- Closes the nose of an indoor mobile robot. A Wi-Fi antenna sits on its inside.
- Heights from the floor, lengths forward from the robot's middle.
- Body skin behind it: edge at length 191.7, 350 mm wide, top at 225 with 14 mm bevels, sides down to 171.
- Fenders over the wheels, outside the frame walls: underside at 167, front edge at length 191.7.
- Frame walls: outer faces 244 mm apart, ends at length 242.5. Each has an M3 thread at length 238, height 154. At height 62 there is only a 6.5 mm slot, open forwards, because the wheel hides that place.
- Wheels: 152 mm, centred at length 167, height 76, rising 12 mm. They turn from 128 mm off the centre line outwards; screw heads within 47 mm of the axle reach in to 125.8 mm.
- Camera insert: 80 × 18 mm oblong at height 174.
- Bumper: top at 54, face at length 265. It must touch first.
- The cover must come off with the wheels on. 200 a year.

The antenna rules out metal, and a wide brow over a narrow nose can't be folded from one sheet. ABS, moulded 3 mm thick, gives that shape and takes paint.

The nose is 250 mm wide at its face and slips over the frame walls with 0.25 mm of play a side. Above the wheels, from about 167 mm up, the brow widens to the skin's 350 mm and repeats its bevels. A 6 mm cove joins the two. The front face is at 246 mm, 19 mm behind the bumper's.

Low down, the flanks are cut back to length 229, with a 60 mm curve, so they clear the screw heads round the axle. All sides have 1 degree of draft along the robot. The mould opens that way, and the cover slides off that way too. The four screw holes lie across it, so they are drilled and countersunk after moulding.

Each flank has two countersunk M3 holes, sunk because the wheel passes close by. The upper screws enter the frame. The lower ones only hold something that slides into the slots, so no tool is needed behind the wheels.

The part in build123d (millimetres):

```python
"""Front cover."""

import math
from build123d import *

DECK_Z, CHAMFER, SIDE_X, NOSE_X, END_Y = 225, 14, 175, 125, 246
SEAM_Y = 192
CORNER_Y = 215
CORNER_R = 24
ARCH_Z = 167
COVER_WALL, COVER_Z, WELL_Y, WELL_Z, WELL_R = 3, 54, 229, 152, 60
COVER_Y = WELL_Y - WELL_R
DRAFT = 1
COVER_PLAY = 0.25
BROW_BLEND = 6
PEG_AT, COVER_FIXING = (238, 62), (238, 154)  # the lower screws hold pegs and stay in the cover; only the upper ones, clear of the wheels, go into the frame
COVER_SCREWS, COVER_SCREW_X = (PEG_AT, COVER_FIXING), NOSE_X + 0.17
LENS_Z = 174
INSERT_L = 80
INSERT_H = 18
CLEAR = {3: 3.4, 4: 4.5, 5: 5.5, 6: 6.6}
BOTH = (1, -1)


def mirrored(half):
    return [*half, *[(-x, y) for x, y in half[::-1]]]


def countersunk(m):
    CounterSinkHole(CLEAR[m] / 2, 1.12 * m, counter_sink_angle=90)


def drafted(half, to_y, true_y):
    """A prism along y that tapers toward its end and has the given section at true_y."""
    with BuildPart() as prism:
        with BuildSketch(Plane.XZ.offset(-COVER_Y)):
            Polygon(*mirrored(half), align=None)
        extrude(amount=to_y - COVER_Y, dir=(0, 1, 0))
        draft(prism.faces().filter_by(Axis.Y, reverse=True), Plane((0, true_y, 0), z_dir=(0, 1, 0)), DRAFT)
    return prism.part


def brow_plan(wall):
    slope = math.atan2(END_Y - CORNER_Y, SIDE_X - NOSE_X)
    side, corner = SIDE_X - wall, CORNER_Y - wall * math.tan((math.pi / 2 - slope) / 2)
    with BuildSketch() as plan:
        Polygon(*mirrored([(side, COVER_Y), (side, corner), (NOSE_X - wall * math.tan(slope / 2), END_Y - wall)]), align=None)
        fillet(plan.vertices().group_by(Axis.Y)[1], CORNER_R - wall)
    return plan.sketch


def brow_blends(wall, flank):
    """The coves between the nose's flanks and the brow's underside; they follow the draft of both."""
    lean, r, length = math.tan(math.radians(DRAFT)), BROW_BLEND + wall, END_Y - COVER_Y
    x, z = flank + lean * (length - wall), ARCH_Z + wall - lean * (SEAM_Y - 1 - COVER_Y)
    with BuildPart() as blends:
        with BuildSketch(Plane.XZ.offset(-COVER_Y)):
            with BuildLine():
                cove = RadiusArc((x, z - r), (x + r, z), r)
                Polyline(cove @ 1, (x + r, z + 1), (x - 1, z + 1), (x - 1, z - r), cove @ 0)
            make_face()
        extrude(amount=length * math.hypot(lean, 1, lean), dir=Vector(-lean, 1, lean).normalized())
        mirror(about=Plane.YZ)
        extrude(brow_plan(wall), DECK_Z, mode=Mode.INTERSECT)
    return blends.part


def end_body(wall, play=0):
    """The body's end at +y: a narrow nose under a wide, chamfered brow. Its faces move inward by wall, but the nose's bottom
    moves down and the rear stays, so that the cover is open there. play widens the nose on each side."""
    side, low, top, face, bevel = SIDE_X - wall, ARCH_Z + wall, DECK_Z - wall, END_Y - wall, CHAMFER - wall * (2 - math.sqrt(2))
    flank = NOSE_X - wall + play
    with BuildPart() as body:
        extrude(Pos(0, 0, low) * brow_plan(wall), top - low)
        chamfer([e for e in body.edges().group_by(Axis.Z)[-1] if e.center().Y > COVER_Y + 1], bevel)
        add(drafted([(side, low), (side, top - bevel), (side - bevel, top)], END_Y + 1, SEAM_Y - 1), mode=Mode.INTERSECT)
        add(drafted([(flank, COVER_Z + 0.3 - wall), (flank, low + 2)], face, face))
        add(brow_blends(wall, flank))
    return body.part


def end_cover(screws):
    under = ARCH_Z - BROW_BLEND
    with BuildPart() as cover:
        add(end_body(0))
        add(end_body(COVER_WALL, COVER_PLAY), mode=Mode.SUBTRACT)
        with BuildSketch(Plane.YZ):
            Polygon((COVER_Y, under - 0.8), (SEAM_Y, under - 0.3), (SEAM_Y, DECK_Z + 1), (COVER_Y, DECK_Z + 1), align=None)
        extrude(amount=SIDE_X + 1, both=True, mode=Mode.SUBTRACT)
        with BuildSketch(Plane.YZ) as well:
            with Locations((WELL_Y, WELL_Z)):
                Rectangle(2 * WELL_R, WELL_Z, align=(Align.MAX, Align.MAX))
            fillet(well.vertices().group_by(Axis.X)[-1].sort_by(Axis.Y)[-1], WELL_R)
        extrude(amount=SIDE_X, both=True, mode=Mode.SUBTRACT)
        for y, z in screws:  # sunk, because the wheels pass close by
            with Locations(*[Plane((s * COVER_SCREW_X, y, z), z_dir=(s, 0, 0)) for s in BOTH]):
                countersunk(3)
    return cover.part


screws = COVER_SCREWS

with BuildPart() as cover:
    add(end_cover(screws))
    with BuildSketch(Plane.XZ.offset(-END_Y)):
        with Locations((0, LENS_Z)):
            SlotOverall(INSERT_L + 0.6, INSERT_H + 0.6)
    extrude(amount=COVER_WALL, mode=Mode.SUBTRACT)

result = cover.part
```
